The wearer charges the leg through a socket in the back of the calf, every two or three days. This part closes that port against rain and dust (IP67), opens by hand and must not get lost.

Datum: the centre of the port's flat floor, y up. The recess round it is 26.4 mm wide at the top, 21.9 at the bottom and 27.4 high, with 2.7 corners. The floor is 3 thick. It has a 14 mm window centred at y -3.5, in which the socket's 10 mm flange stands, its front 1 below the floor. The tube clamp's slit, 1.5 wide, cuts through the floor from the window's lower edge to the bottom of the recess, and runs on down the calf. A 3 mm hole at y 10.5, slightly countersunk, leads to a free space inside, 5.2 mm wide. Two screw heads lie flush at y 7.5, 7.5 to each side. Up to 5 mm may stand out of the floor. The lower part must swing up by 110 degrees to admit the plug. 400 a year.

Seal, hinge and tether can be one piece if the material is soft, so I press it in silicone, in a two-part mould that parts on its back.

A ring on the back fills the gap between window and flange. It is 0.15 mm oversize in radius outside and 0.25 undersize inside, so it grips both and holds the flap shut. The slit breaks the window's wall, so the ring seals all round only on the flange; that side keeps water and dust out of the socket.

The body is 4 mm thick, with bevels down to 2.2 at its sides. A groove across the back at y 6.5 thins it to 1 mm, and to 1.5 at most near the sides, over a width of 3. That strip follows the bevels, so its ends lie up to 1.7 mm behind the middle of its section. Bending by 110 degrees stretches them by about 1.7 x 1.92 / 3 = 109 %. Moulding silicone stretches by 300 % or more before it tears, so the strip bears it.

The tether goes through the 3 mm hole. Its barb is 4.2 mm, 40 % over the neck, which still strips from the mould. Pushing so soft a barb through would only buckle it, so a 13 mm tail draws it through from inside.

The part in FreeCAD (millimetres):

```python
"""Flap."""

import FreeCAD as App
import Part
from FreeCAD import Vector

FLAP_TOP, FLAP_BOTTOM, FLAP_H, FLAP_CORNER = 26, 21.5, 27, 2.5
FLAP_EDGE, FLAP_CROWN, FLAP_FACE_W = 2.2, 4, 13
PORT_WALL, PORT_D, PORT_DROP, SOCKET_FLANGE_D = 3, 14, -3.5, 10
TETHER_D = 3
TETHER_HEAD_D = 4.2
TETHER_RISE = 10.5
TETHER_CONE, TAIL_D, TAIL_L = 3.5, 2, 13        # the barb is drawn through its hole by a tail
FLAP_HINGE, FLAP_HINGE_W, FLAP_HINGE_T = 6.5, 3, 1


def half_section(*points):
    """A face through (radius, z) corners, to be revolved about Z."""
    corners = [Vector(r, 0, z) for r, z in points]
    return Part.Face(Part.makePolygon(corners + corners[:1]))


def flap_outline():
    top, bottom, half = FLAP_TOP / 2, FLAP_BOTTOM / 2, FLAP_H / 2
    corners = [Vector(-bottom, -half, 0), Vector(bottom, -half, 0), Vector(top, half, 0), Vector(-top, half, 0)]
    return Part.Face(Part.makePolygon(corners + corners[:1]))


def flap_body():
    """A flat face between two bevels, which widen toward the top."""
    body = flap_outline().extrude(Vector(0, 0, FLAP_CROWN))
    body = body.makeFillet(FLAP_CORNER, [e for e in body.Edges if e.BoundBox.ZLength > 1])
    half = FLAP_TOP / 2 + 0.1
    profile = half_section((-half, 0), (half, 0), (half, FLAP_EDGE), (FLAP_FACE_W / 2, FLAP_CROWN),
                           (-FLAP_FACE_W / 2, FLAP_CROWN), (-half, FLAP_EDGE))
    profile.translate(Vector(0, -FLAP_H, 0))
    body = body.common(profile.extrude(Vector(0, 2 * FLAP_H, 0))).removeSplitter()
    rim = [e for e in body.Edges
           if e.BoundBox.ZMin > 1 and not (e.Length > 20 and abs(e.CenterOfMass.x) < FLAP_FACE_W / 2 + 0.1)]
    return body.makeFillet(0.8, rim)


# The lip is squeezed between the window and the socket's flange
lip, grip, stem, head = PORT_D / 2 + 0.15, SOCKET_FLANGE_D / 2 - 0.25, TETHER_D / 2, TETHER_HEAD_D / 2
barb, cone = -PORT_WALL - 0.2, -PORT_WALL - TETHER_CONE
tether = half_section((0, 0), (stem + 0.5, 0), (stem, -0.5), (stem, -PORT_WALL), (head, barb), (head, barb - 0.6), (TAIL_D / 2, cone),
                      (TAIL_D / 2 - 0.2, cone - TAIL_L), (0, cone - TAIL_L))
tether = tether.revolve(Vector(0, 0, 0), Vector(0, 0, 1), 360)
ring = half_section((grip, 0), (lip, 0), (lip, -2), (lip - 0.5, -2.7), (grip + 0.5, -2.7), (grip, -2))
ring = ring.revolve(Vector(0, 0, 0), Vector(0, 0, 1), 360)

flap = flap_body()
hinge_y = FLAP_HINGE - FLAP_HINGE_W / 2
hinge = flap.translated(Vector(0, 0, -FLAP_HINGE_T)).common(
    Part.makeBox(FLAP_TOP - 5, FLAP_HINGE_W, 2 * FLAP_CROWN, Vector(-(FLAP_TOP - 5) / 2, hinge_y, -FLAP_CROWN)))
flap = flap.cut(hinge)
flap = flap.cut(Part.makeBox(FLAP_TOP, FLAP_HINGE_W, FLAP_EDGE - FLAP_HINGE_T + 0.2, Vector(-FLAP_TOP / 2, hinge_y, 0)))
flap = flap.fuse(ring.translated(Vector(0, PORT_DROP, 0)))
flap = flap.fuse(tether.translated(Vector(0, TETHER_RISE, 0)))

result = flap.removeSplitter()
Part.show(result)
```
